An emergency stop button sits in a 2 mm sheet side band, and people hit it hard. Design the support that keeps the band from bowing in: 400 N, possibly all on one side of the button.

The support stands off a steel frame post. Take the post's outer face as datum. It has a flat 68 mm wide and 42 high, and the button's axis is 27 mm behind its centreline, near mid-height. The band's inner face is 159 mm out.

Behind the band the button has a washer 52 mm across, then contacts that reach 84 mm inward, and its cable needs another 23 mm straight in. All of that must go in and out with the band, in the outward direction. Quantity: 400 a year, indoors.

Button and band leave together, outward, so the support has to be open on that side: a fork with one prong on each side of the button. It is flat, laser-cut from 8 mm S355 and welded to the post.

The gap is 58 wide, 3 mm clear of the washer on each side. It is 116 deep, more than the 107 that contacts and cable need, and its inner corners have a radius of 12. The prongs are 13 wide and end 0.5 mm short of the band, so the band slides on freely and lands on them when struck.

The root is 60 wide, inside the post's flat. The plate then shifts and widens to 84, centred on the button. A blow on the rear prong acts 62 mm beside the middle of the root: 400 × 62 = 25 N m, or about 6 MPa there.

The model, in CadQuery:

```python
"""Stop fork.

The origin is not on the post: its outer face lies at y = 194 and its centreline at x = 87. x points to the rear, y outward, and the plate's underside is z = 0.
"""

import cadquery as cq

WIDTH = 710
SKIN = 2
SEAM = 0.5
POSTS = {"front": (-205, 154), "middle": (87, 174), "rear": (354, 239)}
STOP_AT = (114, 217.5)
POST = (80, 40)
BACKING_Y = WIDTH / 2 - SKIN - SEAM
FORK, FORK_T, FORK_GAP, FORK_BEND, FORK_ROOT = 84, 8, (58, 236), 220, 60  # backs the side band on both sides of a stop button

(post_x, post_y), x = POSTS["middle"], STOP_AT[0]
root = post_y + POST[1] / 2

gap = (
    cq.Workplane("XY")
    .center(x, BACKING_Y)
    .rect(FORK_GAP[0], 2 * (BACKING_Y - FORK_GAP[1]))
    .extrude(FORK_T)
    .edges("|Z")
    .fillet(12)
)

fork = (
    cq.Workplane("XY")
    .polyline([
        (post_x - FORK_ROOT / 2, root),
        (post_x + FORK_ROOT / 2, root),
        (x + FORK / 2, FORK_BEND),
        (x + FORK / 2, BACKING_Y),
        (x - FORK / 2, BACKING_Y),
        (x - FORK / 2, FORK_BEND),
    ])
    .close()
    .extrude(FORK_T)
    .cut(gap)
)

result = fork
```
